- Fixes a drone's thin plastic canopy to its lower centre plate, with one M3 screw from below.
- Datum: the screw's axis where it leaves the plate's upper face; y toward the canopy's wall, z up.
- The plate ends at y = 6.
- The canopy's inner face is flat from z = 11 up. It lies at y = 13.7 there and leans inward by 3° going up; below, it flares outward. The block is bonded to it.
- A lower cover rises past the plate's edge to z = 5.2. Its inner face runs from y = 9.8 at z = 0 to y = 12.7 at the top, and must not be touched.
- The screw reaches 6.5 mm above the plate and is undone at every service.
- Load: the canopy's weight, wind and handling.
- 400 a year.

The block has to stand on the plate, miss the cover's rim and then reach the canopy, so it overhangs. At 400 a year I print it in nylon powder, which makes that shape without a tool or supports.

The foot is 12 mm deep and ends flush with the plate's edge. From there the front face slopes out to y = 13.9 at z = 7, which passes the lower cover with about 0.6 mm to spare. Above, it follows the canopy's 3° lean up to z = 22, with 0.05 mm left for adhesive. The bond is 16 mm wide and 11 high, about 180 mm², ample for a light cover. The upper back corner carries nothing and is cut off at a slant.

Threads in nylon wear with repeated service, so a 4 mm hole, 9 mm deep, takes a 6 mm brass M3 insert melted in from below. The extra depth leaves room for the screw's tip.

The model, in FreeCAD:

```python
"""Canopy block. Bonded inside the nose or tail; it stands on the lower plate and carries a threaded insert."""

import math
import FreeCAD as App
import Part
from FreeCAD import Vector


def corners(x, y):
    return [(x, y), (-x, y), (-x, -y), (x, -y)]


ARM_Z = 707
BODY_CORNERS = [(156, 51), (121.5, 120.5), (37, 174)]  # a quarter of the twelve-sided outline
CLAMP_H = 23
DECK_LOW = ARM_Z - CLAMP_H
SKIRT_Z = 690
SKIRT_DRAFT = 3
CANOPY_WALL = 2
CANOPY_SCREWS = corners(24, 158)
BLOCK_W, BLOCK_H, BLOCK_BACK = 16, 22, 6
INSERT_D, INSERT_L = 4, 6

wall = BODY_CORNERS[2][1] - CANOPY_WALL - CANOPY_SCREWS[0][1]
step = SKIRT_Z - DECK_LOW + 1
lean = math.tan(math.radians(SKIRT_DRAFT))

profile = [
    (-BLOCK_BACK, 0),
    (BLOCK_BACK, 0),
    (wall - lean - 0.05, step),
    (wall - (BLOCK_H - step + 1) * lean - 0.05, BLOCK_H),
    (BLOCK_BACK, BLOCK_H),
    (-BLOCK_BACK, 11),
]
points = [Vector(-BLOCK_W / 2, y, z) for y, z in profile]
block = Part.Face(Part.makePolygon(points + points[:1])).extrude(Vector(BLOCK_W, 0, 0))
block = block.cut(Part.makeCylinder(INSERT_D / 2, INSERT_L + 3))

result = block
Part.show(result)
```
